When a lifted torch touches the plate, the ball nut must run on a little without pushing. Two pins, fixed in the crosshead, guide the nut's flange during that movement and end it.

- Crosshead: M4 threads through a 7 mm floor, on which the flange rests.
- Flange: 10 mm thick, 5.5 mm holes, centres 19 mm from the nut's axis.
- Nut body: 28 mm across, beside the pins.
- Free movement of the flange: 7 mm.
- Load at the end of that movement: 650 N on the pair at stall; a harder blow, not yet known, if the lower end switch fails.
- The pins go in from the nut's side, with a key.
- 1,600 a year.

Length decides this pin: 10 mm of flange and 7 mm of movement make a plain shoulder of 17 mm. It is 5 mm thick, which leaves 0.25 mm all round in the flange's hole, so the nut can settle sideways.

The head is 7 mm across and ends the movement. Its edge lies 19 - 3.5 = 15.5 mm from the axis, 1.5 mm clear of the nut's body. It is 5 mm high and has a 3 mm hexagon socket.

The M4 stud is 7 mm long, as deep as the floor. A neck of 3 mm lets the shoulder seat squarely. It is the weakest section: 325 N on 7.1 mm² gives 46 MPa, or 92 MPa if one pin takes the whole load. Free-cutting 303 stainless carries that without hardening; the blow is to be tested. The pin is turned from bar and its socket broached.

The model, in FreeCAD:

```python
"""Float pin. A shoulder screw on which the nut's flange slides; its head ends the float."""

import math

import FreeCAD as App
import Part
from FreeCAD import Vector

LEAD_IN = 0.5
PIN_M = 4
FLOAT = 7
NUT_FLANGE_T = 10
PIN_D, PIN_L, PIN_HEAD_D, PIN_HEAD_L = 5, NUT_FLANGE_T + FLOAT, 7, 5
STUD_L, STUD_NECK_L, STUD_NECK_D, KEY_AF, KEY_DEPTH = 7, 1.5, {4: 3, 5: 3.8}, {4: 3, 5: 4}, 2.5  # by the stud's thread


def disc(d, start, end):
    return Part.makeCylinder(d / 2, end - start, Vector(0, 0, start))


def turned(*points):
    """The half section through (radius, z) points, revolved about Z."""
    outline = [Vector(r, 0, z) for r, z in points]
    section = Part.Face(Part.makePolygon(outline + outline[:1]))
    return section.revolve(Vector(0, 0, 0), Vector(0, 0, 1), 360)


def hexagon(across_flats, z):
    radius = across_flats / 2 / math.cos(math.pi / 6)
    corners = [Vector(radius * math.cos(i * math.pi / 3), radius * math.sin(i * math.pi / 3), z) for i in range(6)]
    return Part.Face(Part.makePolygon(corners + corners[:1]))


def stud(d):
    """The half section of a threaded stud below z = 0, with its relief."""
    neck = STUD_NECK_D[d] / 2
    return [(0, -STUD_L), (d / 2 - LEAD_IN, -STUD_L), (d / 2, LEAD_IN - STUD_L), (d / 2, -STUD_NECK_L), (neck, -STUD_NECK_L), (neck, 0)]


def key_socket(body, d, top):
    """A hexagon socket with chip room under it."""
    body = body.cut(hexagon(KEY_AF[d], top).extrude(Vector(0, 0, -KEY_DEPTH)))
    return body.cut(disc(KEY_AF[d], top - KEY_DEPTH - LEAD_IN, top)).removeSplitter()


top = PIN_L + PIN_HEAD_L
pin = turned(*stud(PIN_M), (PIN_D / 2, 0), (PIN_D / 2, PIN_L), (PIN_HEAD_D / 2, PIN_L), (PIN_HEAD_D / 2, top - LEAD_IN), (PIN_HEAD_D / 2 - LEAD_IN, top), (0, top))
pin = key_socket(pin, PIN_M, top)

result = pin
Part.show(result)
```
